- One of four corner posts of a pedestal under a robot arm.
- Datum: the post's lower end, on a foot plate. The underside of the top plate is 1,102.5 mm above it.
- Two rails, 152.4 mm square, meet the post on each of two adjacent faces: one centred 236 mm up, the other with its top level with the post's.
- One post of the four carries a dust filter of 4.5 kg on an outer face. Its bracket has two holes for M6, 290 mm apart one above the other, centred 850 mm up.
- Load: 30 kN down, 20 kN up, 4.2 kN sideways.
- Sideways give between the rails: under 0.1 mm, since the arm multiplies it.
- 4,000 a year; one piece should serve all four corners.

Stiffness decides this post, not strength. A 152.4 mm square tube with a 6.35 mm wall has about 3,600 mm² of section, so 30 kN is only 8 MPa. Between the rails 638 mm is free. With both ends held, 4.2 kN bends it 4,200 × 638³ / (12 × 210,000 × 1.3 × 10⁷) = 0.03 mm. In so short a post shear counts too: the two walls along the force have 1,900 mm², which adds 4,200 × 638 / (80,000 × 1,900) = 0.02 mm. That makes 0.05 mm, half of what is allowed. The tube also matches the rails, so their faces lie flush. The rails' side walls then end over the post's rounded corners and leave a groove there, 2 mm wide at its root and 13 mm outside. Toward the post's outer faces the weld must fill it. At the inner corner the two rails touch and shut it in, so there they are welded to each other.

S235 tube is sawn to 1,102.5 mm and needs no other shaping. Two M6 threads for the filter are tapped straight through the wall in a jig, 705 and 995 mm up. All four legs get them, which keeps one part number. On the other three the lower one is useful too: it lets hot gas out while the ends are welded shut. The leg is painted with the frame.

The model, in build123d:

```python
"""Leg."""

import math
from functools import cache
from typing import NamedTuple
from build123d import *

PITCH = {3: 0.5, 4: 0.7, 5: 0.8, 6: 1, 8: 1.25, 10: 1.5, 12: 1.75, 16: 2, 20: 2.5, 24: 3, 30: 3.5}
LEAD_IN = 0.8
PAD_CORNER = 20  # radius that the face mill leaves
SLOT_FLOAT = 1
PEDESTAL_H = 1150
TUBE, TUBE_WALL, TUBE_R = 152.4, 6.35, 12.7
TOP_T = 25.4
FOOT_T = 19.05
SHIM = (26, 70, 3)  # peeled to suit under each base bolt
LEG_LENGTH = PEDESTAL_H - SHIM[2] - TOP_T - FOOT_T
FILTER_UP = 850
FILTER_H = 250
BEHIND = Rot(0, -90, 0)
HERE = Location()


def pair(frame, dx, dy):
    return [frame * Pos(s * dx / 2, s * dy / 2) for s in (1, -1)]


FILTER_ON_LEG = Pos(-TUBE / 2, 0, FILTER_UP)
FILTER_HOLES = pair(BEHIND, FILTER_H + 40, 0)


class Cut(NamedTuple):
    """A line of a piece's hole table. z of each place points out of the metal."""

    kind: str  # drill, blind, tap, ream, slot (along x), bore and seat (a fit with a lead-in) go down from the place; face (round) and pad (square) clear what stands above it
    name: str
    places: list
    d: float
    depth: float
    cored: float = 0  # opening that the casting already has in the middle of the floor
    pitch: float = 0  # if not coarse


def tap_drill(cut):
    """Diameter and depth of the hole under a thread."""
    pitch = cut.pitch or PITCH[cut.d]
    return round(cut.d - pitch + 0.01, 1), cut.depth + 2 * pitch


def cutter(cut):
    """What one feature takes away."""
    r = cut.d / 2
    if cut.kind == "pad":
        return block(cut.d, cut.d, 0, cut.depth, PAD_CORNER)
    if cut.kind == "slot":
        ends = [Edge.make_three_point_arc((s * SLOT_FLOAT, -s * r), (s * (SLOT_FLOAT + r), 0), (s * SLOT_FLOAT, s * r)) for s in (1, -1)]
        return Solid.extrude(Face(Wire([*ends, *[Edge.make_line(a @ 1, b @ 0) for a, b in (ends, ends[::-1])]])), (0, 0, -cut.depth))
    wall = [(r, 0), (r, cut.depth if cut.kind == "face" else -cut.depth)]
    if cut.kind == "seat":
        wall = [(r + LEAD_IN, 0), (r, -LEAD_IN), wall[1]]
    if cut.kind == "tap":
        core, deep = tap_drill(cut)
        wall += [(core / 2, -cut.depth), (core / 2, -deep)]
    point = r / math.tan(math.radians(59)) if cut.kind == "blind" else 0
    half = Wire.make_polygon([(x, 0, z) for x, z in [(0, 0), *wall, (0, wall[-1][1] - point)]])
    return Solid.revolve(Face(half), 360, Axis.Z)


def machine(cuts):
    """Takes the features of a hole table out of the part that is being built."""
    add([place * cutter(cut) for cut in cuts for place in cut.places], mode=Mode.SUBTRACT)


def outline(points, plane=Plane.XY, arcs=True):
    """A closed wire through (x, y) or (x, y, t): t rounds the corner from that far along both sides, by an arc or a softer blend."""
    spots = [plane.from_local_coords(p[:2]) for p in points]
    ends, edges = [], []
    for k, (spot, p) in enumerate(zip(spots, points)):
        back, on = spots[k - 1] - spot, spots[(k + 1) % len(spots)] - spot
        t = [min(p[2] if len(p) > 2 else 0, side.length * (1 if arcs else 0.49)) for side in (back, on)]
        a, b = spot + back.normalized() * t[0], spot + on.normalized() * t[1]
        ends.append((a, b))
        edges.append([] if not t[0] else [Edge.make_tangent_arc(a, -back, b) if arcs else Edge.make_bezier(a, spot, b)])
    return Wire([e for k, corner in enumerate(edges) for e in (Edge.make_line(ends[k - 1][1], ends[k][0]), *corner)])


def block(width, length, z0, z1, radius=0, place=HERE):
    rim = [(i * width / 2, j * length / 2, radius) for i, j in ((1, 1), (-1, 1), (-1, -1), (1, -1))]
    return place * Solid.extrude(Face(outline(rim, Plane.XY.offset(z0))), (0, 0, z1 - z0))


LEG_CUTS = [Cut("tap", "filter screws, and vents", [FILTER_ON_LEG * p for p in FILTER_HOLES], 6, TUBE_WALL + 3)]


def tube(plane, length, width, height, wall, radius):
    with BuildPart() as section:
        with BuildSketch(plane):
            RectangleRounded(width, height, radius)
            RectangleRounded(width - 2 * wall, height - 2 * wall, radius - wall, mode=Mode.SUBTRACT)
        extrude(amount=length)
    return section.part


@cache
def make_leg():
    with BuildPart() as leg:
        add(tube(Plane.XY, LEG_LENGTH, TUBE, TUBE, TUBE_WALL, TUBE_R))
        machine(LEG_CUTS)
    return leg.part


result = make_leg()
```
